The last pinion of a steering servo turns freely on a fixed 1.5 mm hardened pin and drives the output wheel: 42 teeth, module 0.4, 20 degree pressure angle, -0.45 profile shift, at 10.2 mm centres, with 175 N between the teeth at stall. Above the floor that it stands on, the output wheel lies from 0.2 to 3.7 mm and a thrust face ends the room at 5.75 mm; its own driving wheel, 1.4 mm wide, must sit from 4.25 mm up and brings 0.32 N m through a 3.5 mm bore with nine notches 0.15 mm deep. Everything runs in grease, and 2,000 pieces are wanted a year.

Nine teeth suit the centres. Shifted outward by 0.45, they are almost free of undercut. Their roots see about 175 / (3.5 x 0.4 x 0.3) = 417 MPa at stall, so the pinion is case-hardened 16MnCr5.

It is turned, reamed and hobbed right through its 5.6 mm length. At one end the teeth are reduced to 3.82 mm diameter over 1.4 mm. This stub fits the wheel's notches with 0.02 mm of interference, and the full teeth behind it are the shoulder that the wheel stops on.

The other end is bevelled down to a 2.8 mm hub, so only that ring rubs on the floor and the tooth ends stay clear. The bore is 1.53 mm: pressing on the wheel narrows it slightly, and it must still run free on the pin. Between bore and roots 0.7 mm of steel remains.

CAD program (CadQuery, mm):

```python
"""Third pinion, drawn upside down: the stub's end lies at z = 0, and the hub that stands on the floor at z = 5.6."""

import math
import cadquery as cq

LEAD_IN, LEAD_ANGLE = 0.3, 30  # length and slope of the lead-ins
LEAD_RISE = LEAD_IN * math.tan(math.radians(LEAD_ANGLE))
PRESSURE_ANGLE = 20
PINION_BACKLASH = 0.01  # taken off the teeth

MODULE, TEETH, SHIFT = 0.4, 9, 0.45
TIP_D, WIDTH = 4.65, 5.6
WHEEL_WIDTH = 1.4
WHEEL_BORE = 3.5  # of the wheel, between its notches
HUB = 2.8  # the diameter that it stands on, where the ends of the teeth are relieved
NOTCH = 0.15  # depth; each tooth of a pinion's turned-down stub stands in a notch of its wheel
PRESS = 0.02  # interference of the stubs' tips in the notches
TOOTH_RELIEF = 0.3  # keeps the teeth of pinion 3 off the floor of the well
GEAR_BORE = 1.53  # still runs free when the pressed-on wheel has narrowed it


def tooth_outline():
    """Involute teeth with round roots, the first tooth on +x."""
    alpha = math.radians(PRESSURE_ANGLE)
    pitch_r = MODULE * TEETH / 2
    base_r, tip_r = pitch_r * math.cos(alpha), TIP_D / 2
    root_r = pitch_r - MODULE * (1.25 - SHIFT)
    foot_r = max(base_r, root_r + MODULE / 5)
    thickness = MODULE * (math.pi / 2 + 2 * SHIFT * math.tan(alpha)) - PINION_BACKLASH

    def half_angle(r):
        roll = math.acos(min(base_r / r, 1))
        return thickness / (2 * pitch_r) + math.tan(alpha) - alpha - math.tan(roll) + roll

    def point(r, angle):
        return r * math.cos(angle), r * math.sin(angle)

    radii = [foot_r + (tip_r - foot_r) * f for f in (0, 0.15, 0.4, 0.7, 1)]
    step = 2 * math.pi / TEETH
    outline = cq.Workplane("XY").moveTo(*point(foot_r, -half_angle(foot_r)))
    for middle in (k * step for k in range(TEETH)):
        rising = [point(r, middle - half_angle(r)) for r in radii]
        falling = [point(r, middle + half_angle(r)) for r in reversed(radii)]
        outline = (
            outline.spline(rising[1:], includeCurrent=True)
            .threePointArc(point(tip_r, middle), falling[0])
            .spline(falling[1:], includeCurrent=True)
            .threePointArc(point(root_r, middle + step / 2), point(foot_r, middle + step - half_angle(foot_r)))
        )
    return outline.close()


def turned(*points):
    """A profile of radii and heights, revolved about the z axis."""
    return cq.Workplane("XZ").polyline(points).close().revolve(360, (0, 0, 0), (0, 1, 0))


# the full teeth are the shoulder that the wheel stops on
stub = (WHEEL_BORE + PRESS) / 2 + NOTCH
around_stub = turned(
    (stub - LEAD_RISE, 0), (stub, LEAD_IN), (stub, WHEEL_WIDTH), (TIP_D, WHEEL_WIDTH), (TIP_D, 0)
)

reach = TIP_D - HUB / 2
around_hub = turned((HUB / 2, WIDTH), (reach, WIDTH - 2 * TOOTH_RELIEF), (reach, WIDTH))

# with a lead-in at each mouth
bore = turned(
    (0, 0),
    (GEAR_BORE / 2 + LEAD_RISE, 0),
    (GEAR_BORE / 2, LEAD_IN),
    (GEAR_BORE / 2, WIDTH - LEAD_IN),
    (GEAR_BORE / 2 + LEAD_RISE, WIDTH),
    (0, WIDTH),
)

result = tooth_outline().extrude(WIDTH).cut(around_stub).cut(around_hub).cut(bore)
```
